A welding machine's water cooler stands on a shelf carried by two square tubes, 40 mm outside with 3 mm walls, which stick out level from a 12 mm steel wall. Between each tube and the wall goes a piece that spreads the tube's load; design this piece, of which 40 a year are needed. Each tube bears up to 300 N at 400 mm from the wall. The tube's top is level with the shelf's underside, and the shelf reaches to within 2 mm of the wall, so nothing may stand above that level. An opening in the wall begins 386 mm below it. All joints are welded.

Each tube turns on its root with 300 N × 400 mm = 120 N m. Welded straight to the wall, it would pass this on over its own 40 mm height, as a pull and a push of 3 kN. A strap that lies flat on the wall does not lengthen this lever, however tall it is: the push goes straight through it, behind the tube's lower edge. The wall can bear the 3 kN: even if a strip of it only 50 mm wide took the whole moment, its stress would be 120 000 / (50 × 12² / 6) = 100 N/mm², and mild steel yields at 235. The strap thickens the wall behind and below the tube, and gives the joint long welds down its sides.

The strap is S235 flat bar, 50 × 8 mm, sawn to 285 mm. Its width leaves 5 mm on each side of the tube for a fillet weld. Its top ends level with the tube's, so the shelf lies over both. No fillet may stand there: the tube's upper edge is bevelled and its weld ground flush, and the strap is welded to the wall only down its sides and along its foot. Its foot stays about 100 mm above the opening, on sound plate.

Flat bar in this width is a stock size, so the piece needs two saw cuts and no holes. It is painted together with the tubes.

The model, in build123d:

```python
"""Shelf strap, drawn lying on the side that meets the wall: Y runs upward, and the top edge is at y = 0."""

from build123d import *

SHELF_ARM = 40


def span(ends):
    return ends[1] - ends[0]


def about(width, centre=0):
    return centre - width / 2, centre + width / 2


def outline(*points):
    """A closed outline; a third number rounds that corner."""
    with BuildSketch() as sketch:
        Polygon(*[p[:2] for p in points], align=None)
        for p in points:
            if len(p) == 3:
                fillet(sketch.vertices().sort_by_distance((p[0], p[1], 0))[0], p[2])
    return sketch.sketch


def oblong(xs, ys, r=0):
    return outline(*[(x, y, r) if r else (x, y) for x, y in ((xs[0], ys[0]), (xs[1], ys[0]), (xs[1], ys[1]), (xs[0], ys[1]))])


def block(xs, ys, zs, r=0, mode=Mode.ADD):
    extrude(Plane.XY.offset(zs[0]) * oblong(xs, ys, r), span(zs), mode=mode)


with BuildPart() as p:
    block(about(SHELF_ARM + 10), (-285, 0), (0, 8))

result = p.part
```
